Hold a 63 g stereo camera in a robot's face and protect its plug. The camera lies in a pocket, front flush with the face.

Datum: centre of the camera's front, y backward, z up.

- Camera: 124.5 mm wide, 30.5 mm high. The lenses are at x = ±31.5, 1.5 mm behind the front. Each must see 50° to every side from its centre.
- Face: flat below the camera; pilot holes for 2.9 mm tapping screws at x = ±48, z = -21. The face leaves room beside both camera ends.
- Plug: at the -x end, y = 20. Its 7 x 2.2 mm lead turns outward by 14 mm, rises to z = 26 and enters the head behind y = 29.

The head turns at up to 282°/s and may be bumped. 100 a year.

A bar across the camera's front can do both jobs if one end grows into a guard. With its hooked end, hollow guard and lens cones, that is a shape for printing, so it is PA12.

The bar is 30 mm high and 4 mm thick, and the pocket takes the camera's weight from below. At the +x end it turns back 8 mm round the camera, with 0.4 mm of clearance.

Each lens looks through a hole of 15 mm that opens to 20 mm at the front. From the lens centre, 5.5 mm behind the outer face, that gives atan(10 / 5.5) = 61° to each side, more than the 50° asked.

At the -x end the guard surrounds the plug and rises as a hollow tower to z = 41, so the lead can turn upward inside it. Its inner side is open toward the head. The tower's walls, the floor and the back wall are 3 mm thick. Beside the camera the guard is heavier: its outer wall is 5 to 8 mm thick, and in front of the hollow it is solid for 13 to 18 mm.

Two lugs hang below the bar for the screws. A shallow recess between the lenses is only for looks.

The model, in OpenSCAD:

```openscad
// Camera clamp. The bar across the face, with the guard over the camera's plug.
//
// The brief's datum, the centre of the camera's front, is at (0, -103, 724) here; the axes point the same ways.

$fn = 96;
eps = 0.01;

// M3 screw: clearance hole and recess for the head, diameters
SCREW_CLEAR = 3.4;
SCREW_BORE = 6.2;

CAMERA_H = 724;
CAMERA_FRONT = -103;
CAMERA = [124.5, 26.5, 30.5];
BASELINE = 63;
CLAMP_SCREWS = [for (s = [1, -1]) [s * 48, CAMERA_FRONT - 2.4, 703]];

half = CAMERA[0] / 2 + 4;
low = CAMERA_H - 15;
high = CAMERA_H + 15;
front = CAMERA_FRONT - 4;

function unit(v) = v / norm(v);
function uv(c) = [c[0], c[1]];

function arc(centre, r, from, to, steps = 24) =
    [for (i = [0:steps]) let (t = from + (to - from) * i / steps) centre + r * [cos(t), sin(t)]];

// The points of a convex corner p, rounded by r, on a counterclockwise outline.
function rounding(before, p, after, r) =
    let (a = unit(before - p), b = unit(after - p),
         h = acos(a * b) / 2,
         centre = p + unit(a + b) * r / sin(h),
         start = p + a * r / tan(h) - centre,
         from = atan2(start[1], start[0]))
    arc(centre, r, from, from + 180 - 2 * h);

// A face through corners [u, v] or [u, v, radius of the rounding there].
module outline(corners) {
    n = len(corners);
    polygon([for (k = [0:n - 1])
        let (c = corners[k])
        each len(c) > 2
            ? rounding(uv(corners[(k + n - 1) % n]), uv(c), uv(corners[(k + 1) % n]), c[2])
            : [c]]);
}

module oblong(u0, u1, v0, v1, r) {
    outline([[u0, v0, r], [u1, v0, r], [u1, v1, r], [u0, v1, r]]);
}

// Extrudes a face drawn in x and z from y towards the front.
module xz(y, depth) {
    translate([0, y, 0]) rotate([90, 0, 0]) linear_extrude(depth) children();
}

// A round tool of steps [radius, depth], sunk from the front at a place.
module sink(place, steps) {
    translate(place) rotate([90, 0, 0]) rotate_extrude()
        polygon([[0, -steps[0][1]],
                 for (s = steps) [s[0], -s[1]],
                 [0, -steps[len(steps) - 1][1]]]);
}

// For screws whose heads bear at the place; the recess rises by above. Size 3 also takes the 2.9 mm tapping screws.
module counterbore(place, depth, above) {
    sink(place, [[SCREW_BORE / 2, -above], [SCREW_BORE / 2, 0],
                 [SCREW_CLEAR / 2, 0], [SCREW_CLEAR / 2, depth + eps]]);
}

// A teardrop: the band round two circles.
module drop(u0, v0, r0, u1, v1, r1) {
    hull() {
        translate([u0, v0]) circle(r0);
        translate([u1, v1]) circle(r1);
    }
}

// A band with round ends at u = -21 and 21, and hollow flanks.
module waisted_band() {
    u = 21;
    r = 6.5;
    v = 104.5;
    hollow = 100;
    a = atan2(v, u) + acos((r + hollow) / norm([u, v]));
    polygon(concat(
        arc([-u, CAMERA_H], r, a, 360 - a, 48),
        arc([0, CAMERA_H - v], hollow, 180 - a, a, 48),
        arc([u, CAMERA_H], r, a - 180, 180 - a, 48),
        arc([0, CAMERA_H + v], hollow, -a, a - 180, 48)));
}

module clamp() {
    difference() {
        union() {
            translate([0, 0, low]) linear_extrude(high - low)
                outline([[half, front, 7], [half, CAMERA_FRONT + 8],
                         [half - 3.6, CAMERA_FRONT + 8], [half - 3.6, CAMERA_FRONT],
                         [3.6 - half, CAMERA_FRONT], [3.6 - half, CAMERA_FRONT + 8],
                         [-68, CAMERA_FRONT + 16], [-68, -66], [-88, -66, 6],
                         [-92, front + 9, 9], [-70, front, 12]]);
            translate([0, 0, high]) linear_extrude(26)
                oblong(-86, -68, -92, -66, 5);
            for (s = [1, -1])
                xz(CAMERA_FRONT, 3.4) drop(s * 48, 703, 4.5, s * 48, low + 2, 7);
        }
        translate([0, 0, low + 3]) linear_extrude(50)
            oblong(-83, -60, -89, -69, 3);
        for (s = [1, -1])
            sink([s * BASELINE / 2, front, CAMERA_H],
                 [[10 + eps, -eps], [7.5, 2.5], [7.5, 4 + eps]]);
        xz(front + 1.2, 1.2 + eps) waisted_band();
        for (place = CLAMP_SCREWS)
            counterbore(place, 2.4, 4);
    }
}

clamp();
```
